- Job: in a circuit breaker's solenoid, carry the steel plunger's stroke to a plastic trip lever, and hold the plunger at its rest position against its return spring.
- Datum: the plunger's end face at rest. Heights run along the axis towards the lever.
- Plunger: recess 1.3 mm in diameter, 3 mm deep. Stroke 3.5 mm, up to the steel core's pole face.
- Core: 3.5 to 11.5 mm high, with a 1.6 mm bore at its far end. That end face is flat, 3.4 mm across.
- Return spring: 1.5 mm inside, between plunger and core. 1.0 N at rest, 1.7 N at full stroke.
- Lever: flat underside at 15.5 mm, pivot 12 mm to the side. Leave 0.3 to 0.4 mm free at rest; turn it at least 12°.
- Room beyond the core: 2.2 mm from the axis.
- Pull: about 1.9 N at 100 A (estimate); a hard blow in a short circuit.
- Air -25 to 60 °C, hotter inside; humidity varies.
- 2,000,000 a year.

The rod crosses the magnet's working gap, so it must not be magnetic steel, which would carry flux past that gap. Glass-filled PBT is non-magnetic and hardly swells in damp air, which keeps the small gap at the lever.

- **Rod:** 1.4 mm in diameter, which leaves 0.05 mm a side inside the spring and 0.1 mm in the core.
- **Tail:** 3 mm long, to bottom in the plunger. It is 1.2 mm in diameter, with four lengthwise ribs 0.2 mm wide that reach 1.4 mm, 0.1 mm more than the recess, and have a tapered lead. A plain 1.4 mm tail can't be relied on to go home: that is a 7% squeeze, far past yield, and at about 130 MPa on 10 mm² and a friction of 0.2, pressing it in takes some 260 N, while the 1.5 mm² rod crushes at about 200 N. With ribs, only they are crushed: the same pressure on 2.1 mm² takes about 55 N, and the 1.1 mm² tail bears about 145 N. Two ribs lie in the parting plane and two square to it, so they leave the mould freely. The slim part runs on 0.3 mm above the plunger's end face, so that the 1.4 mm rod can't land on the recess's rim before the tail bottoms. The press fit has to be tested.
- **Collar:** 3.3 mm across, its underside at 11.5 mm. It rests on the core and so sets both the stroke and the free gap.
- **Nose:** ends at 15.15 mm, 0.35 mm short of the lever. The remaining 3.15 mm turns the lever about 15° (3.15 / 12 = sin 15°). A 1 mm radius lets the tilting lever roll over the end.

The spring takes part of the 1.9 N pull, so the tail's 1.1 mm tip bears less than 1.9 / 0.95 = 2 MPa. The short-circuit blow is to be tested.

It is injection moulded lying in the parting plane, so the collar needs no slide. The gate sits on the nose, which never enters the core.

The part in build123d (millimetres):

```python
"""Striker. Its tail bottoms in the plunger and its collar rests on the core, so the solenoid holds together and sets its own gap."""

from build123d import *

HEIGHT = 85
MID = HEIGHT / 2
TAIL_UNDER = -1.5
YOKE_TOP = 37
STROKE = 3.5
POLE_FACE = 29
STRIKER_D, STRIKER_TAIL, STRIKER_NOSE, COLLAR_D, COLLAR_T, STRIKER_GAP = 1.4, 3, 2.2, 3.3, 0.8, 0.35
SLIM_D, SLIM_OVER, CRUSH_RIB = 1.2, 0.3, 0.2  # the tail between its ribs, its run above the plunger, the ribs' width
PLUNGER_TOP = POLE_FACE - STROKE


def outline(*points):
    """A face from corners (x, y) or (x, y, radius)."""
    area = sum(a[0] * b[1] - a[1] * b[0] for a, b in zip(points, points[1:] + points[:1]))
    face = Face(Wire.make_polygon([p[:2] for p in (points if area > 0 else points[::-1])]))
    for p in (p for p in points if len(p) > 2):
        face = face.fillet_2d(p[2], [face.vertices().sort_by_distance((*p[:2], 0))[0]])
    return face


def turned_piece(profile):
    with BuildPart() as piece:
        with BuildSketch(Plane.XZ):
            add(outline(*profile))
        revolve(axis=Axis.Z)
    return piece.part


r, nose, collar, top = STRIKER_D / 2, STRIKER_NOSE / 2, YOKE_TOP - PLUNGER_TOP, MID + TAIL_UNDER - STRIKER_GAP - PLUNGER_TOP

turned = turned_piece([(0, -STRIKER_TAIL), (r - 0.15, -STRIKER_TAIL), (r, 0.5 - STRIKER_TAIL), (r, collar), (COLLAR_D / 2, collar),
                     (COLLAR_D / 2, collar + COLLAR_T), (nose, collar + COLLAR_T), (nose, top, 1), (0, top)])

# The tail is cut back between four ribs, and only these are crushed in the plunger
with BuildPart() as striker:
    add(turned)
    with BuildSketch(Plane.XY.offset(-STRIKER_TAIL)):
        Circle(STRIKER_D)
        Circle(SLIM_D / 2, mode=Mode.SUBTRACT)
        Rectangle(3 * STRIKER_D, CRUSH_RIB, mode=Mode.SUBTRACT)
        Rectangle(CRUSH_RIB, 3 * STRIKER_D, mode=Mode.SUBTRACT)
    extrude(amount=STRIKER_TAIL + SLIM_OVER, mode=Mode.SUBTRACT)

result = striker.part
```
